If control fails, something solid must end the swing of a robot's shoulder. This piece rides on the reducer's case and runs against a buffer in the arm.

Datum: shoulder axis and the reducer's flange face, Z = 0.
- Contact is wanted 141° either side of mid-travel. At mid-travel the buffer lies opposite the piece, with its steel faces 20° each side of its middle.
- Those faces cover radii 137 to 178 and start at Z 23.
- Free ring for the sweep: radii 135 to 162, up to Z 60.
- The flange offers M12 bolt holes at ±30° and 10 mm dowels, standing 10 proud, at ±15°, all at radius 148.
- Peak drive torque: 8,600 N m, from either side.
- Full speed is 160° a second, with about 1,000 kg m² behind it: 700 from the stretched arm and its load, 300 from the motor's rotor and the gears. The buffer yields 20 mm at radius 148, then fills its pocket.
- Clean, dry air; 400 pieces a year.

At radius 148 the torque is a push of 8,600 / 0.148 = 58 kN. I mill the dog from 42CrMo4 bar and harden and temper it, because its faces hit steel.

The contact angle fixes the post: 180 − 141 − 20 = 19° to each side. It is 22 mm wide, from radius 137 to 159, which leaves 2 and 3 mm in the free ring. It ends at Z 57, 3 below the limit. Contact over 22 × 34 mm gives 78 MPa.

The ears under the M12 bolts are 8 thick, so the 12 mm heads end at Z 20, 3 mm below the buffer's faces. The post's roots are rounded R2.

The two dowels take the push: 29 kN each, or 370 MPa in shear before bolt friction helps, so they must be hardened pins. Their holes are reamed to 10.1, since hardening may shift them.

That push is the stalled drive's alone. A full-speed swing brings ½ × 1,000 × 2.79² = 3.9 kJ, which over the buffer's 20 mm adds 195 kN. The mean is then 253 kN, and a buffer that stiffens evenly peaks at twice that, 506 kN. Two 10 mm pins would bear 3,220 MPa and shear off, so the dog must not be made as drawn. Thicker pins alone won't save it: the push, at Z 40, also tips the dog and pulls on one M12 bolt with about 130 kN. Even grade 12.9 breaks at 103 kN, and the 8 mm ear bends sooner.

Milling the post and the 20 mm high foot under it in one with the reducer's case, without ears or pins, would save the post but not what holds it. The foot is 127 mm long and 22 wide, so 506 kN × 40 mm bends it with 340 MPa at the flange. But the push also turns the case with 506 × 0.148 = 75 kN m. The gears, which drive on and must stop the rotor, turn it back with 8.6 + 0.3 × (75 − 8.6) = 29 kN m, which leaves 46. Eleven M12 bolts hold the case, and at 70 kN each their friction bears only 11 × 70 × 0.15 × 0.148 = 17 kN m, so it slips. In the arm, about 1,700 mm² of cast aluminium backs the buffer. It would bear 300 MPa, and it yields at about 200. The main bearings take most of the push as well, and only the reducer's maker can say whether they survive it.

So no dog on this flange meets the brief, and I put the choice to the lead engineer. The swing needs a longer way to stop, and a stop between the castings of turret and arm, clear of the reducer's case. At radius 210, for instance, a buffer that yields 60 mm peaks at 2 × (3.9 / 0.06 + 8.6 / 0.21) = 212 kN. That needs room beside the gear case, and lets the arm run 16° past contact in place of 8°. The main bearings still take most of the 212 kN, and the gears, which must stop the rotor, bear 8.6 + 0.3 × (212 × 0.21 − 8.6) = 19 kN m, over twice the drive's peak, so the reducer's maker must allow both. A lower full speed would cut the push further. Until this is settled, the shoulder has no stop fit for full speed. The model still shows the separate dog, with its ears and dowel holes.

CAD program (CadQuery, mm):

```python
"""Shoulder stop dog."""

import math
import cadquery as cq


def polar(r, angle):
    return r * math.cos(math.radians(angle)), r * math.sin(math.radians(angle))


CLEARANCE = 13.5  # for M12
UNREAMED = 0.5    # at the floor of a reamed hole
HARD_SLIP = 0.1
TRAVEL = 140      # each way from the middle
length, flange = 112, 48
bolt, bolt_r = 12, 148
dog_level, dog_r = 20, 11
CARRIER_PILOT = 4
SHORT_BOLTS = (30, 330)
STOP_DOWELS = (-15, 15)
LUG_CLEAR = 3
OVERTRAVEL = 1
POST_ROOT_R = 2
DOG_EAR = 8
STOP_HALF = 20

dog_top = length - CARRIER_PILOT - LUG_CLEAR - flange
end = SHORT_BOLTS[0]
inner_r, outer_r = bolt_r - dog_r, bolt_r + dog_r

dog = (
    cq.Workplane("XY")
    .moveTo(*polar(outer_r, -end))
    .threePointArc((outer_r, 0), polar(outer_r, end))
    .tangentArcPoint(polar(inner_r, end), relative=False)
    .threePointArc((inner_r, 0), polar(inner_r, -end))
    .tangentArcPoint(polar(outer_r, -end), relative=False)
    .close()
    .extrude(dog_top)
)

# The steps that leave the post and the ears
big = 160
step = cq.Workplane("XY").box(big, big, big, centered=(True, True, False)).edges("|X").fillet(POST_ROOT_R)
for angle, back, level in ((180 - TRAVEL - OVERTRAVEL - STOP_HALF, 0, dog_level), (end, bolt, DOG_EAR)):
    for side in (1, -1):
        dog = dog.cut(
            step.translate((bolt_r, side * (big / 2 - back), level))
            .rotate((0, 0, 0), (0, 0, 1), side * angle)
        )

bolts = (
    cq.Workplane("XY")
    .pushPoints([polar(bolt_r, a) for a in SHORT_BOLTS])
    .circle(CLEARANCE / 2)
    .extrude(DOG_EAR)
)
dog = dog.cut(bolts)

# Reamed dowel holes, from below
dowel_r, drill_r, depth = (10 + HARD_SLIP) / 2, 9.8 / 2, 13
dowel = (
    cq.Workplane("XZ")
    .polyline([
        (0, 0),
        (dowel_r, 0),
        (dowel_r, depth - UNREAMED),
        (drill_r, depth - UNREAMED),
        (drill_r, depth),
        (0, depth + drill_r / math.tan(math.radians(140 / 2))),
    ])
    .close()
    .revolve(360, (0, 0), (0, 1))
)
for a in STOP_DOWELS:
    dog = dog.cut(dowel.translate((*polar(bolt_r, a), 0)))

result = dog
```
